- Lifts one corner of a 49.5 g ducted quadcopter, turning anticlockwise seen from above.
- Datum: top of the motor's bell, z = 0, on the shaft's axis.
- Shaft: plain, 1.5 mm, ending at z 4.3. The propeller must hold by itself, yet come off by hand or with a fork from below.
- Swept diameter 45 mm, in a guard of 47.8 mm bore whose top is at z 5.2.
- Struts below rise outward, and reach z 0.4 at the tip's radius.
- Motor: 2.6 mN m at 45,000 rpm; at least 25 g of thrust wanted.
- Air from dry to humid, 0 to 40 °C; frequent knocks.
- 100,000 a year.

The blades must be thin, tough and cheap to replace, so the propeller is moulded in PA6, which flows well into thin sections. The trailing edge is 0.35 mm so that it fills.

Three blades, about 8 mm wide in plan at most, have 28 mm pitch over the outer half and less at the root. I estimate that this uses the motor's full torque at 45,000 rpm. A blade of about 0.1 g, centred near 12 mm radius, pulls with some 27 N, so the sections stay about 1 mm thick near the hub.

The blades sit high on the 4.4 mm hub, because their swept tips sink at speed. At rest they clear the struts by 2.4 mm.

Nylon swells in damp air, so the bore is 1.43 mm, 0.07 mm tight on the shaft. Only its top 2 mm are that narrow; below that it opens to 1.6 mm, which should keep the pull-off force within a hand's reach.

The part in FreeCAD (millimetres):

```python
"""Propeller CCW."""

import FreeCAD as App
import Part
from FreeCAD import Vector

PROP_D, HUB_D, HUB_H, BLADES = 45.0, 5.0, 4.4, 3
HUB_BORE, HUB_GRIP, HUB_RELIEF = 1.43, 2.0, 1.6  # tight still when the nylon has swollen; only the top of the bore grips, so that a hand draws it off
BLADE_ROWS = [  # span, trailing and leading edge in plan, their heights, thickness, camber
    (1.2, -1.3, 1.8, 2.1, 3.7, 1.05, 0.05),
    (3.0, -1.2, 3.35, 1.8, 4.0, 1.05, 0.1),
    (5.0, -1.0, 5.0, 1.6, 4.3, 1.0, 0.12),
    (7.5, -0.85, 6.45, 1.45, 4.6, 0.95, 0.15),
    (10.0, -0.85, 7.0, 1.45, 4.65, 0.9, 0.16),
    (12.5, -1.0, 6.95, 1.75, 4.55, 0.88, 0.16),
    (15.0, -1.2, 6.3, 2.15, 4.4, 0.84, 0.15),
    (17.5, -1.45, 5.25, 2.5, 4.2, 0.8, 0.13),
    (20.0, -1.75, 3.95, 2.8, 4.05, 0.74, 0.11),
    (22.6, -2.15, 2.35, 3.0, 3.9, 0.66, 0.09),
]
NOSE_FULL, BELLY_AT, BELLY_FULL = 0.55, 0.6, 0.7  # the aerofoil's control points, as shares of thickness and chord
BLADE_EDGE = 0.35


def turned(points):
    """A body of revolution about z from (radius, height) corners."""
    corners = [Vector(r, 0, z) for r, z in points]
    profile = Part.Face(Part.makePolygon(corners + corners[:1]))
    return profile.revolve(Vector(0, 0, 0), Vector(0, 0, 1), 360)


def aerofoil(row, side):
    """Control points from the round nose to the trailing edge, of a section's back (1), face (-1) or camber line (0)."""
    span, trail, lead, low, high, thickness, camber = row
    belly = (lead + (trail - lead) * BELLY_AT, high + (low - high) * BELLY_AT + 2.25 * camber + side * BELLY_FULL * thickness)
    points = [(lead, high), (lead, high + side * NOSE_FULL * thickness), belly, (trail, low + side * BLADE_EDGE / 2)]
    return [Vector(span, y, z) for y, z in points]


def section(row):
    """The closed outline of one blade section: back and face in one curve round the nose, and the blunt trailing edge."""
    back, face = aerofoil(row, 1), aerofoil(row, -1)
    curve = Part.BSplineCurve()
    curve.buildFromPolesMultsKnots(back[::-1] + face[1:], [4, 3, 4], [0, 1, 2], False, 3)
    return Part.Wire([curve.toShape(), Part.LineSegment(face[-1], back[-1]).toShape()])


def make_propeller_ccw():
    blade = Part.makeLoft([section(row) for row in BLADE_ROWS], True, False, False, 8)
    # the cylinder's seam lies at -x, clear of the blade tip
    disc = Part.makeCylinder(PROP_D / 2, 3 * HUB_H, Vector(0, 0, -1.5 * HUB_H))
    blade = blade.common(disc.rotated(Vector(0, 0, 0), Vector(0, 0, 1), 180))

    hub = Part.makeCone(HUB_D / 2 + 0.04, HUB_D / 2 - 0.04, HUB_H)
    hub = hub.makeFillet(0.35, [e for e in hub.Edges if e.CenterOfMass.z > HUB_H - 0.01])
    blades = [blade.rotated(Vector(0, 0, 0), Vector(0, 0, 1), i * 360 / BLADES) for i in range(BLADES)]
    propeller = hub.fuse(blades)

    grip, relief = HUB_H - HUB_GRIP, HUB_RELIEF / 2  # pressed on the 1.5 motor shaft
    bore = turned([(0, 0), (relief + 0.2, 0), (relief, 0.35), (relief, grip - 0.3), (HUB_BORE / 2, grip), (HUB_BORE / 2, HUB_H), (0, HUB_H)])
    return propeller.cut(bore)


result = make_propeller_ccw()
Part.show(result)
```
